Arm links bolt to this flange at the front of a small robot joint, which gives up to 3.3 N m. Heights run forward from the face where it sits on the bearing's inner ring.

- The ring has a centring seat of 20 bore, 2 deep. Eight M1.6 screw tips on an 11.4 circle end level with its floor, give or take their tolerance.
- Four M1.6×3 pan-head screws hold the flange, at 0°, 90°, 180° and 270° on a 27 circle, with 1.8 of thread in the ring. Heads are 3.2 × 1.3.
- The link is flat. Its eight M2 screws pass through into the ring, on the same circle, 30° either side of each pan-head screw.
- A tube, 7.8 across with a 6 bore, is bonded in from the rear and ends at 1.8. Its passage stays open to the front.
- Width limit 35; low mass; 2,000 a year.

The link's screws clamp the flange against the ring, so friction carries the torque. At 0.15 each M2 must pull 3.3 / 0.0135 / 0.15 / 8 = 204 N, which is easy. Aluminium 7075-T6 is enough, turned with pilot and tube socket in one chucking.

The flange is 31 across and 2.8 thick. Its pilot, 19.98, reaches 1.9 into the seat and stays 0.1 off the floor, so the outer face does the seating. Inside 14 mm it is relieved by another 0.5, clear of the screw tips.

The tube's socket is 7.86, leaving 0.06 for the bond, and a lip at 1.8 stops the tube.

Pockets 1.6 deep put the pan heads 0.3 below the link. They are 4.2 wide, so a closed pocket would reach 13.5 + 2.1 = 15.6 and break the 15.5 rim. I run them out through it instead.

The part in CadQuery (millimetres):

```python
"""Mini output flange. +z points forward; the face that sits on the inner ring, zero in the brief, is at z = 54.7."""

import math
import cadquery as cq

EDGE = 0.2  # break on every turned edge
PILOT_PLAY = 0.02  # H7/g6 pilots
TIP_ROOM = 0.5  # in the output flanges, over the tips of the flexspline's screws
BOND_GAP = 0.06  # on diameter, for retaining compound
PILOT_DEPTH = 2  # of the output flange's seat
CLEAR = {1.6: 1.8, 2: 2.2}


def spaced(count, first=0):
    return [first + k * 360 / count for k in range(count)]


# outside
out_d, out_z, top, bore, bore_edge, recess_d, recess = 31, 54.7, 57.5, 6, 0.5, 20, 0.3
out_edge = 0.3
out_pcd, out_angles, out_thread = 27, [a for a in spaced(12) if a % 90], 2
out_screw_d, out_sink, out_pocket = 1.6, 1.6, 4.2

# size 8 gear
cup_pcd, cup_screw_d, pilot_d = 11.4, 1.6, 20

# motor
tube_d = 8


def polar(d, angle):
    return d / 2 * math.cos(math.radians(angle)), d / 2 * math.sin(math.radians(angle))


pilot = (pilot_d - PILOT_PLAY) / 2
floor = top - recess
low = out_z - PILOT_DEPTH + 0.1
relief = (cup_pcd + cup_screw_d + 1) / 2
relief_top = low + TIP_ROOM
tube_nose = tube_d - 0.2
tube_top = top - (recess + bore_edge + 0.2)
socket = (tube_nose + BOND_GAP) / 2

flange_section = [
    (pilot - EDGE, low),
    (pilot, low + EDGE),
    (pilot, out_z),
    (out_d / 2 - EDGE, out_z),
    (out_d / 2, out_z + EDGE),
    (out_d / 2, top - out_edge),
    (out_d / 2 - out_edge, top),
    (recess_d / 2 + recess, top),
    (recess_d / 2, floor),
    (bore / 2 + bore_edge, floor),
    (bore / 2, floor - bore_edge),
    (bore / 2, tube_top),
    (socket, tube_top),
    (socket, relief_top + EDGE),
    (socket + EDGE, relief_top),
    (relief, relief_top),
    (relief, low + EDGE),
    (relief + EDGE, low),
]

result = (
    cq.Workplane("XZ")
    .polyline(flange_section)
    .close()
    .revolve(360, (0, 0, 0), (0, 1, 0))
    .copyWorkplane(cq.Workplane("XY", origin=(0, 0, top)))
    # screw head pockets that are open to the rim
    .polarArray(out_pcd / 2 + out_pocket, 0, 360, 4)
    .slot2D(3 * out_pocket, out_pocket)
    .cutBlind(-out_sink)
    # link screws
    .pushPoints([polar(out_pcd, a) for a in out_angles])
    .cskHole(CLEAR[out_thread], CLEAR[out_thread] + 0.5, 90)
    # output screws
    .pushPoints([polar(out_pcd, a) for a in spaced(4)])
    .hole(CLEAR[out_screw_d])
)
```
